- Holds the stator and the lower rotor bearing of a frameless motor inside a robot arm.
- Datum: motor axis, face of the drive plate that it stands on.
- Stator: 70 mm outside, 10 mm long, lower face at height 9. Its windings reach 5 mm beyond each end, within a 66 mm circle.
- Lower bearing: 8 × 19 × 6, between heights 1.5 and 7.5. The rotor shaft passes down through the plate.
- Plate: three M3 screws from below on a 78 mm circle.
- Cap with the upper bearing: seated at height 26, centred by a 70 mm spigot that reaches 1 mm down into the housing's bore, three M3 screws on the same circle and at the same angles.
- Peak torque 2.1 N m. A belt on the shaft below pulls with up to 183 N, plus its pre-tension.
- Closed, dry space without a fan, so heat leaves through the metal.
- Quantity: 300 a year.

Stator and bearing must share one axis, or the rotor's air gap is uneven. I mill both seats from above in one clamping of a 6061 blank; aluminium also leads the heat to the plate.

The stator's seat is 70.04 mm, which leaves a film for adhesive. Peak torque is 2.1 / 0.035 = 60 N at its rim, spread over 2,200 mm², so glue is ample and no key is needed. Below height 9 the bore narrows to 67 mm. That forms the ledge on which the stator rests and still clears the windings.

The floor is 3 mm thick, 1 mm under the windings. A boss in its middle holds the bearing on a 1.5 mm lip.

The round wall is about 3 mm thick, too thin for M3 threads. Three lobes on the 78 mm circle take them from both ends, so the rest of the shell stays at 76 mm. It is anodised with fits and threads masked.

CAD program (CadQuery, mm):

```python
"""Shoulder motor housing."""

import math
import cadquery as cq

PITCH = {3: 0.5, 4: 0.7, 5: 0.8, 6: 1.0}
SEAT = 0.02
BOND = 0.04
LEAD_IN = 0.5
SMALL_R = 5
LOBE_R = 3.5
B698 = (8, 19, 6)
MOTOR_FLOOR = 3
MOTOR_LIP = 1.5

od, rim, overhang, shell, pcd = 70, 2, 5, 38, 78
stack = 10
height = stack + 2 * overhang + 2 * MOTOR_FLOOR
stack_z = MOTOR_FLOOR + 1 + overhang


def drum(r, z0, z1):
    return cq.Workplane("XY", origin=(0, 0, z0)).circle(r).extrude(z1 - z0)


def bearing_seat(part, outside, z, depth, fit=SEAT):
    r = (outside + fit) / 2
    part = part.cut(drum(r, z - depth, z))
    return (
        part.edges("%CIRCLE")
        .filter(lambda e: abs(e.radius() - r) < 1e-4 and abs(e.Center().z - z) < 1e-4)
        .chamfer(LEAD_IN)
    )


def tapped(part, z, m, depth, out=1):
    """A blind thread has two pitches of tap drill under it."""
    places = cq.Workplane("XY", origin=(0, 0, z)).polarArray(pcd / 2, 0, 360, 3)
    thread = places.circle(m / 2).extrude(-out * depth)
    drill = places.circle((m - PITCH[m]) / 2).extrude(-out * (depth + 2 * PITCH[m]))
    return part.cut(thread).cut(drill)


lobes = cq.Workplane("XY").polarArray(pcd / 2, 0, 360, 3).circle(LOBE_R + 0.5).extrude(height)

housing = (
    cq.Workplane("XY")
    .circle(shell)
    .extrude(height)
    .union(lobes)
    .edges("|Z")
    .filter(lambda e: math.hypot(e.Center().x, e.Center().y) < shell + 0.5)
    .fillet(SMALL_R)
)
housing = bearing_seat(housing, od, height, height - stack_z, fit=BOND)
housing = housing.cut(drum(od / 2 - rim + 0.5, MOTOR_FLOOR, height))
housing = housing.union(drum(B698[1] / 2 + 2.5, MOTOR_FLOOR, MOTOR_LIP + B698[2]))
housing = bearing_seat(housing, B698[1], MOTOR_LIP + B698[2], B698[2])
housing = housing.cut(drum((B698[1] - 3) / 2, 0, MOTOR_LIP))
housing = tapped(housing, 0, 3, 7, out=-1)
housing = tapped(housing, height, 3, 7)

result = housing
```
